This is the belly cover of a 10 kg indoor robot. It keeps dirt and hair from the electronics and may ground on a 5 mm threshold.

Datum: floor point between the wheels; x sideways, y rearward, z up.

- Steel pan: underside z 25, M3 threads at (±57, −180), (±24, −61), (±46, 92).
- Lid bosses for 2.9 screws driven from below: ends at z 80, at (±86, −190), (±99, −64), (±86, 108). Beside each tyre a rib of the lid hangs down to z 70, at x ±87.5, y −41.5 to 17.5.
- Tyres: 90 across, x ±91 to 109, axle at y 0, z 45. Gear housings: x ±58 to 85, at z 15 within y ±30 and at z 14 round their pivots at y −96. Their bearing bosses reach out to x ±95.5, within y −40 to 15 and z 30 to 60; low down, a lever and screw heads reach in to x ±53. Both drop 8.4 and rise 3.3 at the axle.
- Casters: sweep 52 across at y −135 and 112.
- Charging contacts: 12 × 18, faces at z 16, at (±67.5, 110), close to the pan. Each is held on this cover by two 2.9 screws, 14 ahead of and behind its middle, through ears at z 25.
- Drop sensors: one in each front corner, looking ahead and down; 16 × 10 and 12 high, each held on this cover by one 2.2 screw.
- Outer cover: 234 wide inside, y −230.3 to 148.

We build 3,000 a year.

One moulding in PC-ABS does all of this, save that some dirt and hair still get in; its wall is 2.5. The floor lies at z 10, twice the threshold's height, and steps up to 17 under the tail.

The lid's screws must be reached from below, so six towers rise to z 80. They are cored from below, which leaves walls of about 2 and no thick lumps to sink. Six shorter cups meet the pan. Their holes are 3.8 for M3 screws, since these stand up to 291 apart and a 0.1% scatter of shrinkage shifts them by 0.29.

Round each tyre stand three walls up to z 90, 2.6 thick at the foot and about 1.1 at the top by draft. They part the wheel from boards and leads; the outer cover closes the fourth side. The inner wall is open from z 19 up between y −43 and 19, so that the housings' bearing bosses can pass; the housing itself and the lid's rib cover most of this slot. The floor is open for tyres, gear housings and casters. Round the housings, the casters and the drop sensors some dirt and hair can still get in, so the cover misses the need to keep them from the electronics. It can't close these openings, since parts move or look through them. The boards inside must therefore get a conformal coating, with only the contacts of their sockets left bare.

A fence round each contact keeps it from touching the pan. The drop sensors' windows lean 4°, so cavity and core shut on each other there without a slide.

The model, in CadQuery:

```python
"""Tray: the robot's recessed lower body, drawn from the brief's datum."""

from math import radians, tan
import cadquery as cq

WIDTH = 240
SKIRT_Z = 19.5
WALL = 2.5
SHUT_OFF = 4  # the edges of a moulding's windows lean by this, where cavity and core shut on each other
TOWERS = [(s * x, y) for x, y in ((86, -190), (99, -64), (86, 108)) for s in (1, -1)]
TOWER_Z = 80  # where the tray's towers meet the lid's bosses
PEG_D = 2
PEG_PLAY = 0.15
PINCH = 0.15
TRAY_Z, REAR_TRAY_Z, TRAY_RIM_Z, TRAY_STEP_Y = 10, 17, 31, 50
TRAY_HALF, TRAY_Y, TRAY_R = 116, (-230, 147), 44
TRAY_SCREWS = [(s * x, y) for x, y in ((57, -180), (24, -61), (46, 92)) for s in (1, -1)]
TRAY_HOLE_D = 3.8  # these screws' holes allow for the scatter of shrinkage over the tray's length
TRAY_COVE_R, ROOT_R = 1.5, 1  # its inside corners, and the roots of its towers and wells
WHEEL_HOLE, CASE_HOLE = (89, 112, -46, 44), (50, 86, -32, 38)  # x0, x1, y0, y1
WELL_X, WELL_Y, WELL_TOP, WELL_T = (87.5, 112.5), (-49, 50.5), 90, 2.6  # the walls round each tyre
WELL_SLOT = (-43, 19, 19)  # y0, y1 and floor of the slot for the gear housing's bearing bosses
CLIFF_R = 31
CLIFF_TURN = 33
CLIFF_SIZE = (16, 10, 12)
CLIFF_SCREW_Y = 9
CLIFF_EAR = (4, 5.2)
CLIFF_WINDOW = 18.4
CLIFFS = [
    cq.Location((s * (TRAY_HALF - TRAY_R), TRAY_Y[0] + TRAY_R, 0), (0, 0, 1), s * CLIFF_TURN) * cq.Location((0, -CLIFF_R, 0))
    for s in (1, -1)
]
CONTACTS = [(67.5, 110), (-67.5, 110)]
CONTACT_W = 12
CONTACT_L = 18
CONTACT_Z = (16, 25)
CONTACT_SCREW_Y = 14
TAB_Z = 22
RECEPTACLE = (7.4, 19, 4)
FENCE, FENCE_T = (7, -23, 19), 1.5  # a wall parts each contact from the pan: half width, front and rear inside it
DOCK_LEAD_Y = 60
DOCK_FORKS = (-58, 0, 52)
FLOOR_Z = 30
FLOOR_T = 5
FLOOR_UNDER = FLOOR_Z - FLOOR_T
CASTERS = (-135, 112)
CASTER_WELL_D = 56
M3_CLEAR = 3.4
PILOT_22 = 1.75
PILOT_29 = 2.3


def slope(angle):
    return tan(radians(angle))


def group(solids):
    """Several solids on one workplane, to be joined or cut together."""
    return cq.Workplane().newObject(list(solids))


def peg(at, d, z0, z1, draft=0.0):
    """A round boss or hole that is d across at z0 and narrows by its draft toward z1."""
    start, way, high = (*at, z0), (0, 0, z1 - z0), abs(z1 - z0)
    if draft:
        return cq.Solid.makeCone(d / 2, d / 2 - high * slope(draft), high, start, way)
    return cq.Solid.makeCylinder(d / 2, high, start, way)


def pad(x0, x1, y0, y1, r, z):
    """A rectangle with round corners, level at height z."""
    outline = cq.Workplane("XY", origin=((x0 + x1) / 2, (y0 + y1) / 2, z)).rect(abs(x1 - x0), abs(y1 - y0)).val()
    return outline.fillet2D(r, outline.Vertices())


def through(*sections):
    """A solid ruled through level outlines."""
    return cq.Workplane(obj=cq.Solid.makeLoft(list(sections), True))


def rib(a, b, t, z0, z1, draft=0.6):
    """A rib from a to b, t thick at its root z0."""
    along, less = cq.Vector(*b) - cq.Vector(*a), abs(z1 - z0) * slope(draft)
    root = cq.Plane(origin=((a[0] + b[0]) / 2, (a[1] + b[1]) / 2, z0), xDir=along, normal=(0, 0, 1))
    return (
        cq.Workplane(root)
        .rect(along.Length, t)
        .workplane(offset=z1 - z0)
        .rect(along.Length - 2 * less, t - 2 * less)
        .loft(ruled=True)
        .val()
    )


def across(points, half):
    """A side outline of (y, z), drawn out to both sides."""
    return cq.Workplane("YZ", origin=(-half, 0, 0)).polyline(points).close().extrude(2 * half)


def tray_body(inset, top, reach=60, cove=0.0):
    """The tray's outer shape, or with inset the room in it: deep in front, shallow under the tail. cove rounds its corners."""
    def ring(z, less, nose_less):
        return pad(less - TRAY_HALF, TRAY_HALF - less, TRAY_Y[0] + nose_less, TRAY_Y[1] - less, TRAY_R - less, z)

    def tub(floor, knee, nose):
        tuck, corner = 0.4, inset * slope(22.5)
        form = through(
            ring(floor + inset, knee - floor + tuck + corner, nose + corner),
            ring(knee + corner, tuck + inset, tuck + inset),
            ring(top, inset, inset),
        )
        if cove:
            form = (
                form.edges()
                .filter(lambda e: abs(e.startPoint().z - e.endPoint().z) < 1e-4 and e.Center().z < top - 1)
                .fillet(cove)
            )
        return form

    ramp = TRAY_STEP_Y - inset * 1.4
    behind = across([(ramp - 5, TRAY_Z - 1), (ramp + 5, REAR_TRAY_Z + inset * 0.4), (ramp + 5, reach), (200, reach), (200, 0), (ramp - 5, 0)], 150)
    rear_half = cq.Workplane("XY", origin=(-150, 0, 0)).box(300, 200, reach, centered=False)
    body = (
        tub(TRAY_Z, SKIRT_Z, 10)
        .cut(behind)
        .union(tub(REAR_TRAY_Z, REAR_TRAY_Z + 9, 10).intersect(rear_half))
    )
    if cove:
        body = (
            body.edges("|X")
            .filter(lambda e: abs(e.Center().y - ramp) < 6 and e.Center().z < REAR_TRAY_Z + inset / 2)
            .fillet(cove)
        )
    return body


def tray_floor(y):
    return TRAY_Z if y < TRAY_STEP_Y else REAR_TRAY_Z


def tower(at, inset=0.0):
    """One of the tray's screw towers, or with inset the room in it."""
    return peg(at, 14 - 1.6 * inset, tray_floor(at[1]) + (-1 if inset else 1), TOWER_Z - inset, 1)


def screw_cup(at, inset=0.0):
    return peg(at, 12 - 1.6 * inset, tray_floor(at[1]) + (-1 if inset else 1), FLOOR_UNDER - inset, 1.5)


def wheel_well(side):
    """Three walls that part a tyre from the boards and leads, the inner one slotted; the outer cover is the fourth."""
    (inner, outer), (front, rear), (y0, y1, low) = WELL_X, WELL_Y, WELL_SLOT
    lean = slope(0.55)
    taper = (WELL_TOP - TRAY_Z) * lean

    def ring(out, z):
        return pad(side * (inner - out), side * (WIDTH + out), front - out, rear + out, WELL_T + out, z)

    well = (
        through(ring(WELL_T / 2, TRAY_Z), ring(WELL_T / 2 - taper, WELL_TOP))
        .cut(through(ring(-WELL_T / 2, TRAY_Z), ring(taper - WELL_T / 2, WELL_TOP)))
        .union(through(ring(2 * WELL_T, TRAY_Z), ring(2 * WELL_T, TRAY_Z + WALL)))  # the floor, into which the walls blend
    )
    roots = cq.selectors.BoxSelector(
        (side * (inner - WELL_T), front - WELL_T, TRAY_Z + 1),
        (side * (WIDTH + WELL_T), rear + WELL_T, TRAY_RIM_Z),
        boundingbox=True,
    )
    outside = (
        cq.Workplane("XZ", origin=(0, 150, 0))
        .polyline([
            (side * (outer + lean), TRAY_Z - 1),
            (side * (outer - taper - lean), WELL_TOP + 1),
            (side * 300, WELL_TOP + 1),
            (side * 300, TRAY_Z - 1),
        ])
        .close()
        .extrude(300)
    )
    return (
        well.edges(roots)
        .fillet(ROOT_R)
        .cut(outside)
        .cut(across([(y0 + 0.5, low), (y1 - 0.5, low), (y1 + 0.3, WELL_TOP), (y0 - 0.3, WELL_TOP)], WIDTH))
        .intersect(tray_body(WALL / 2, WELL_TOP + 1, WELL_TOP + 1))
    )


def cliff_windows():
    """Open below and ahead, to 2 above the outer cover's lower edge at SKIRT_Z."""
    return [rib((0, 0), (0, -16), CLIFF_WINDOW, TRAY_Z - 1, SKIRT_Z + 2, SHUT_OFF).moved(place) for place in CLIFFS]


def contact_fence():
    """The wall round one contact, up past the pan, with a gap for the tab's receptacle."""
    (half, front, rear), floor = FENCE, REAR_TRAY_Z + WALL
    root = floor - 0.2
    less = (TRAY_RIM_Z - root) * slope(0.6)

    def ring(out, r, z):
        return pad(-half - out, half + out, front - out, rear + out, r, z)

    return (
        through(ring(FENCE_T, 2.3, root), ring(FENCE_T - less, 2.3 - less, TRAY_RIM_Z))
        .cut(through(ring(0.12 - less, 0.9 - less, root), ring(0.12, 0.9, TRAY_RIM_Z)))
        .cut(rib((0, front - 3), (0, front + 1), RECEPTACLE[0] + 1.4, TRAY_RIM_Z + 1, floor - 1, 1))
    )


floor, rear_floor = TRAY_Z + WALL, REAR_TRAY_Z + WALL
ears = [(x, y + s * CONTACT_SCREW_Y) for x, y in CONTACTS for s in (1, -1)]

tray = (
    tray_body(0, TRAY_RIM_Z)
    .cut(tray_body(WALL, TRAY_RIM_Z + 0.1, cove=TRAY_COVE_R))
    .union(group([tower(at) for at in TOWERS] + [screw_cup(at) for at in TRAY_SCREWS]))
)
roots = [
    e
    for x, y in TOWERS + TRAY_SCREWS
    for e in tray.edges(
        cq.selectors.BoxSelector((x - 8, y - 8, TRAY_Z + 1), (x + 8, y + 8, TRAY_RIM_Z - 7), boundingbox=True)
    ).vals()
]
tray = tray.newObject(roots).fillet(ROOT_R)

for s in (1, -1):
    tray = tray.union(wheel_well(s))
tray = (
    tray.union(group(peg((0, CLIFF_SCREW_Y), 5, floor - 0.2, floor + CLIFF_EAR[0], 1).moved(place) for place in CLIFFS))
    .union(group(
        peg((s * (CLIFF_SIZE[0] / 2 + PEG_PLAY + PEG_D / 2), 2), PEG_D, floor - 0.2, floor + 4, 1).moved(place)
        for place in CLIFFS for s in (1, -1)
    ))
    .union(group(peg(at, 6.4, rear_floor - 0.2, CONTACT_Z[1], 1) for at in ears))
)
for x, y in CONTACTS:
    tray = tray.union(contact_fence().translate((x, y, 0)))
tray = tray.union(group(
    rib((x - 3, y), (x + 3, y), 1.4, rear_floor - 0.2, TAB_Z + 1.5)
    for x in DOCK_FORKS for y in (DOCK_LEAD_Y + s * (2 - PINCH + 1.4) / 2 for s in (1, -1))
))

tray = (
    tray.cut(group([tower(at, WALL) for at in TOWERS] + [screw_cup(at, WALL) for at in TRAY_SCREWS] + cliff_windows()))
    .cut(group(peg((0, CLIFF_SCREW_Y), PILOT_22, floor + CLIFF_EAR[0], TRAY_Z).moved(place) for place in CLIFFS))
    .cut(group(peg(at, PILOT_29, CONTACT_Z[1], rear_floor - 1.1) for at in ears))
    .cut(cq.Workplane().pushPoints(TOWERS).circle(M3_CLEAR / 2).extrude(TOWER_Z + 1))
    .cut(cq.Workplane().pushPoints(TRAY_SCREWS).circle(TRAY_HOLE_D / 2).extrude(TOWER_Z + 1))
    .cut(cq.Workplane().pushPoints([(0, y) for y in CASTERS]).circle(CASTER_WELL_D / 2).extrude(TOWER_Z + 1))
    .cut(
        cq.Workplane()
        .pushPoints(CONTACTS)
        .rect(CONTACT_W + 0.8, CONTACT_L + 0.8)
        .extrude(TOWER_Z + 1)
        .edges("|Z")
        .fillet(0.5)
    )
)
for x0, x1, y0, y1 in (WHEEL_HOLE, CASE_HOLE):
    tray = tray.cut(
        cq.Workplane()
        .pushPoints([(side * (x0 + x1) / 2, (y0 + y1) / 2) for side in (1, -1)])
        .rect(x1 - x0, y1 - y0)
        .extrude(TOWER_Z + 1)
        .edges("|Z")
        .fillet(5)
    )

result = tray
```
